Needed: the first intermediate gear of a ride-on car's drive, taking motion from the motor's pinion to the next wheel. Heights are from the motor's seat.

1. It turns freely on a fixed 5 mm hardened pin, between a lower stop at 5 mm and an upper one at 23.5 mm.
2. Input: steel pinion, 10 teeth, module 0.8, shift +0.3, heights 5 to 17, axis 27.44 mm away at 86.5°. Reduction 5.8.
3. Output: nylon wheel, 42 teeth, module 1.25, no shift, 55 mm across, heights 12.5 to 22.5, axis 34.25 mm away at -16.5°. Reduction 3.5.
4. A fixed tube nearby limits the diameter to 49 mm.
5. About 5,200 rpm, reversing; 0.8 N m with the car's wheel blocked.
6. Greased; quiet running is wanted.
7. 100,000 a year, very cheap.

The two reductions fix 58 teeth on the input side and 12 on the output side. At 0.8 N m the small end sees about 105 N on a 10 mm face, which plastic teeth can carry. I therefore mould both gears in one piece of acetal, which slides well on steel and holds its size.

The large wheel is 6 mm wide and stays at 11 mm height, 1.5 mm under the next wheel. It has a 3 mm web, a 2.5 mm rim under the teeth and six shallow ribs, so that no section is heavy enough to sink or warp.

The 12-tooth end has a profile shift of 0.4 module, which fills the 34.25 mm centre distance and thickens the roots. Its flanks are parallel for 7.8 mm, then ease off by 0.07 mm toward the top. The bore is moulded to 5.2 mm on a core pin, with no reaming, and is 18 mm long, which leaves 0.5 mm of end float.

The part in FreeCAD (millimetres):

```python
"""First gear."""

import FreeCAD as App
import Part
from FreeCAD import Vector
from math import acos, cos, degrees, radians, sin, tan


class Gear:
    def __init__(self, module, teeth, shift, tip_d, low, high, relief=0):
        self.module, self.teeth, self.shift = module, teeth, shift
        self.tip_d, self.low, self.high, self.relief = tip_d, low, high, relief


RIB = 1.8
EDGE_R = 1
FINE_DRAFT = 0.6
RECESS_DRAFT = 10
PLAY = 0.2
PINIONS = [Gear(0.8, 10, 0.3, 10, 5, 17), Gear(1.25, 12, 0.4, 18.4, 10, 23, 0.07), Gear(1.75, 10, 0.35, 22, 15, 37.5), Gear(3, 9, 0.25, 34, 27, 53.5)]
WHEELS = [Gear(0.8, 58, 0, 48, 5, 11), Gear(1.25, 42, 0, 55, 12.5, 22.5, 0.07), Gear(1.75, 33, -0.3, 60.2, 24, 37, 0.07), Gear(3, 29, -0.15, 92.2, 38, 53.5, 0.1)]
HEADINGS = [-93.5, -16.5, 48.5, -12]  # from each pinion toward its wheel
PRESSURE_ANGLE, PARALLEL_DEPTH = 20, 7.8
WEB, RECESSES, RIMS = 3, [1, 2, 2.5, 0], [2.5, 3, 3.5, 2.5]
WHEEL_RIBS = [6, 6, 11, 29]
EJECTORS, EJECTOR_D, EJECTOR_DEPTH, EJECTOR_PHASE = 4, 5.5, 0.2, 15
PIN_D = 5


def polar(r, angle, z=0):
    return Vector(r * cos(radians(angle)), r * sin(radians(angle)), z)


def working_r(gear):
    return gear.module * (gear.teeth / 2 + gear.shift)


def root_r(gear):
    return working_r(gear) - 1.25 * gear.module


def spline(points):
    curve = Part.BSplineCurve()
    curve.interpolate(points)
    return curve.toShape()


def tooth_outline(gear, z, phase, thin=0):
    """Involute teeth with fully rounded roots, one of them at the angle phase, cut back all round by thin."""
    involute = lambda angle: tan(angle) - angle
    pressure, pitch = radians(PRESSURE_ANGLE), 360 / gear.teeth
    base_r, backlash = gear.module * gear.teeth / 2 * cos(pressure), 0.1 + 0.05 * gear.module
    half = pitch / 4 + degrees((2 * gear.shift * tan(pressure) - backlash / 2 / gear.module) / gear.teeth + involute(pressure) - thin / base_r)
    foot, tip = max(base_r, root_r(gear) + 0.4 * gear.module - thin), gear.tip_d / 2 - thin
    flank = [(r, half - degrees(involute(acos(base_r / r)))) for r in (foot + (tip - foot) * (k / 4) ** 1.5 for k in range(5))]
    edges = []
    for middle in (phase + k * pitch for k in range(gear.teeth)):
        rising, falling = ([polar(r, middle + side * angle, z) for r, angle in flank] for side in (-1, 1))
        next_foot = polar(foot, middle + pitch - flank[0][1], z)
        edges += [
            spline(rising),
            Part.Arc(rising[-1], polar(tip, middle, z), falling[-1]).toShape(),
            spline(falling[::-1]),
            Part.Arc(falling[0], polar(root_r(gear) - thin, middle + pitch / 2, z), next_foot).toShape(),
        ]
    return Part.Wire(edges)


def moulded_teeth(gear, phase):
    # Flanks are parallel as deep as a mould lets them go; beyond that they ease off by about what a tooth bends in running
    levels = {gear.low: 0, min(gear.low + PARALLEL_DEPTH, gear.high): 0, gear.high: gear.relief}
    return Part.makeLoft([tooth_outline(gear, z, phase, thin) for z, thin in levels.items()], True, True)


def wheel_blank(hub_d):
    """A toothed rim on a web, with a tooth gap toward its pinion."""
    wheel = WHEELS[0]
    inner_r, web_top = root_r(wheel) - RIMS[0], wheel.high - RECESSES[0]
    blank = moulded_teeth(wheel, HEADINGS[0] + 180 + 180 / wheel.teeth)
    recess_r = inner_r - RECESSES[0] * tan(radians(RECESS_DRAFT))
    blank = blank.cut(Part.makeCone(recess_r, inner_r, RECESSES[0], Vector(0, 0, web_top)))

    # the ejector pins' round seats
    for k in range(EJECTORS):
        centre = polar(inner_r - EJECTOR_D * 0.7, EJECTOR_PHASE + k * 360 / EJECTORS, web_top - EJECTOR_DEPTH)
        blank = blank.cut(Part.makeCylinder(EJECTOR_D / 2, 2 * EJECTOR_DEPTH, centre))

    # cored from below between ribs
    pitch = 360 / WHEEL_RIBS[0]
    depth = web_top - WEB - wheel.low
    draft = depth * tan(radians(FINE_DRAFT))
    slant = sin(radians(pitch / 2))
    base = Vector(0, 0, wheel.low)
    # a wedge toward -X, leaning outward so that both its flanks are drafted
    corners = [Vector(0, 0, 0), polar(2 * inner_r, 180 - pitch / 2), polar(2 * inner_r, 180 + pitch / 2)]
    corners = [corner + Vector(-RIB / 2 / slant, 0, wheel.low) for corner in corners]
    wedge = Part.Face(Part.makePolygon(corners + corners[:1])).extrude(Vector(-draft / slant, 0, depth))
    pocket = wedge.common(Part.makeCone(inner_r, inner_r - draft, depth, base))
    pocket = pocket.cut(Part.makeCone(hub_d / 2, hub_d / 2 + draft, depth, base))
    pocket = pocket.makeFillet(EDGE_R, [e for e in pocket.Edges if e.BoundBox.ZMax > wheel.low + depth / 2])
    for k in range(WHEEL_RIBS[0]):
        blank = blank.cut(pocket.rotated(Vector(0, 0, 0), Vector(0, 0, 1), HEADINGS[0] + (k + 0.5) * pitch))
    return blank


result = (
    wheel_blank(PIN_D + 2 * RIMS[0])
    .fuse(moulded_teeth(PINIONS[1], HEADINGS[1]))
    .cut(Part.makeCylinder((PIN_D + PLAY) / 2, PINIONS[1].high + 1))
)
Part.show(result)
```
